- Joins a lifting arm's tube to its shoulder shaft and crank. Datum: the shaft's axis, arm level toward −x, z up.
- Shaft Ø20, clamped endwise through two bearings that slide in until they meet this part, between fork cheeks 38 mm apart.
- Crank pin Ø10 at x = 40, pressed in, through a rod end 14 mm wide. Circlips 28 mm apart leave room for the ears. The rod comes from below.
- Tube: 44 × 74 mm inside, centred at z = −3, starts at x = −72. M6 screws come through its far side.
- A Ø28 eye sits on a fixed pin 32 mm below the shaft. From there a 16 mm bar runs along the tube, and a Ø10 spring rod rises to (−315, 19).
- A cover's M4 screw: (−65, 8), far side.
- Swing ±35°, and 5° beyond.
- Loads: 165 N m from the arm, 3.3 kN at the crank pin.
- 20 a year, indoors.

Shaft, crank and tube seat must stay in line, so they are one piece, milled from a 7075 block, with the shaft's bore and the crank's eye cut in one set-up.

The bosses are 37.6 mm wide. They stop the bearings' inner rings and leave 0.2 mm to each cheek. The crank is a clevis with a 14.2 mm slot and ears 6.9 mm thick. Their root carries 3300 × 0.020 = 66 N m, about 50 MPa, which suits 7075. A round bite under the crank clears the fixed eye with the arm 40° up.

Toward the tube runs a neck 36 mm wide and 26.5 mm high, but only 24.5 mm beside the shaft's hub, where 165 N m makes about 46 MPa, which suits 7075 too. It ends in a plug, 43.8 × 73.8 mm and 68 mm long, that fills the tube with 0.1 mm to each wall, and is milled to suit the batch of tube. The plug is open below, up to z = 2.5, so the spring's rod still clears it by about 2 mm with the arm 35° up. Four M6 threads sit in the solid part above.

The part in CadQuery (millimetres):

```python
"""Arm root."""

import math
import cadquery as cq

SWING = 35
LINK_DROP = 32
CRANK = 40
OVERTRAVEL = 5  # degrees past each end of its swing at which the arm still clears the fixed eye
CLEVIS_W, CLEVIS_SLOT, PIN_D, PIN_TIGHT = 28, 14.2, 10, 0.02  # the pins are ground to the rod ends' bore, and pressed into the ears
FORK_GAP = 38
SHAFT_D = 20
HUB_R, CRANK_R, ROOT_W, ROOT_TOP, ROOT_BOTTOM, ROOT_END = 16, 11, 36, 22, -4.5, 140
BOSS_D, BOSS_W = 26, FORK_GAP - 0.4  # the root's bosses bear on the inner rings
ARM_H = 80
ARM_W = 50
ARM_WALL = 3
ARM_LINE = -3
ARM_START = 72
ARM_FIT = 0.1
ROOT_SCREWS = [(x, z) for x in (-86, -126) for z in (10, 24)]
COLLAR_SCREW = (-65, 8)
PITCH = {3: 0.5, 4: 0.7, 5: 0.8, 6: 1, 8: 1.25, 10: 1.5, 12: 1.5, 16: 1.5}
TAP_DRILL = {3: 2.5, 4: 3.3, 5: 4.2, 6: 5, 8: 6.8, 10: 8.5, 12: 10.5, 16: 14.5}
POINT = math.tan(math.radians(31))  # a 118 degree drill point, as depth for radius
LEAD_IN = 0.4


def polar(length, angle):
    """The point at a length and an angle in degrees."""
    return length * math.cos(math.radians(angle)), length * math.sin(math.radians(angle))


def turned(at, profile):
    """The room of a hole that runs along -y from its mouth."""
    return cq.Workplane("XY").polyline(profile).close().revolve(360, (0, 0), (0, 1)).translate(at)


def bored(at, d, depth):
    """A through bore with a lead-in at its mouth."""
    r = d / 2
    return turned(at, [(0, 0), (r + LEAD_IN, 0), (r, -LEAD_IN), (r, -depth), (0, -depth)])


def tapped(at, d, depth):
    """A blind thread and the drill that opens it."""
    r, drill_r, deep = d / 2, TAP_DRILL[d] / 2, depth + 3 * PITCH[d]
    return turned(at, [(0, 0), (r, 0), (r, -depth), (drill_r, -depth), (drill_r, -deep), (0, -deep - POINT * drill_r)])


PLUG_W, PLUG_H = ARM_W - 2 * (ARM_WALL + ARM_FIT), ARM_H - 2 * (ARM_WALL + ARM_FIT)
EYE_D = 28

lean = math.degrees(math.acos((HUB_R - CRANK_R) / CRANK))
hub, eye = polar(HUB_R, lean), polar(CRANK_R, lean)
root = (
    cq.Workplane("XZ")
    .moveTo(-ARM_START, ROOT_BOTTOM)
    .lineTo(-math.sqrt(HUB_R**2 - ROOT_BOTTOM**2), ROOT_BOTTOM)
    .threePointArc((0, -HUB_R), (math.sqrt(HUB_R**2 - CRANK_R**2), -CRANK_R))
    .lineTo(CRANK, -CRANK_R)
    .threePointArc((CRANK + CRANK_R, 0), (CRANK + eye[0], eye[1]))
    .lineTo(*hub)
    .lineTo(-30, ROOT_TOP)
    .lineTo(-ARM_START, ROOT_TOP)
    .close()
    .extrude(ROOT_W / 2, both=True)
    .edges("|Y")
    .filter(lambda e: 10 < abs(e.Center().x) < HUB_R and e.Center().z < 0)
    .fillet(7.5)
)

# the crank clears the fixed eye, even 5 degrees past the top of the swing
root = root.cut(
    cq.Workplane("XZ")
    .center(*polar(LINK_DROP, SWING + OVERTRAVEL - 90))
    .circle(EYE_D / 2 + 0.5)
    .extrude(ROOT_W, both=True)
)

root = root.union(cq.Workplane("XZ").circle(BOSS_D / 2).extrude(BOSS_W / 2, both=True))
root = root.union(
    cq.Workplane("XY", origin=(-(ARM_START + ROOT_END) / 2, 0, ARM_LINE)).box(ROOT_END - ARM_START, PLUG_W, PLUG_H)
)

for x, roof in ((-ARM_START - 40, ROOT_BOTTOM), (-130, 2.5)):  # way for the bar and the spring's rod
    root = root.cut(
        cq.Workplane("XY", origin=(x, 0, roof)).rect(100, ROOT_W + 0.4).extrude(-ARM_H).edges("|Z").fillet(7.5)
    )

# the clevis: its slot, and the flats outside its ears
root = root.cut(
    cq.Workplane("XY", origin=(HUB_R + 2 + CRANK, 0, 0))
    .rect(2 * CRANK, CLEVIS_SLOT)
    .extrude(ARM_H, both=True)
    .edges("|Z")
    .fillet(5.5)
)
for y in (-(CLEVIS_W + 10) / 2, (CLEVIS_W + 10) / 2):
    root = root.cut(cq.Workplane("XY", origin=(CRANK + 22, y, 0)).box(2 * CRANK, 10, ARM_H))

root = root.cut(bored((0, BOSS_W / 2, 0), SHAFT_D + 0.02, BOSS_W))
root = root.cut(bored((CRANK, CLEVIS_W / 2, 0), PIN_D - PIN_TIGHT, CLEVIS_W))
root = root.cut(tapped((COLLAR_SCREW[0], ROOT_W / 2, COLLAR_SCREW[1]), 4, 8))
for x, z in ROOT_SCREWS:
    root = root.cut(tapped((x, PLUG_W / 2, z), 6, 15))

result = root
```
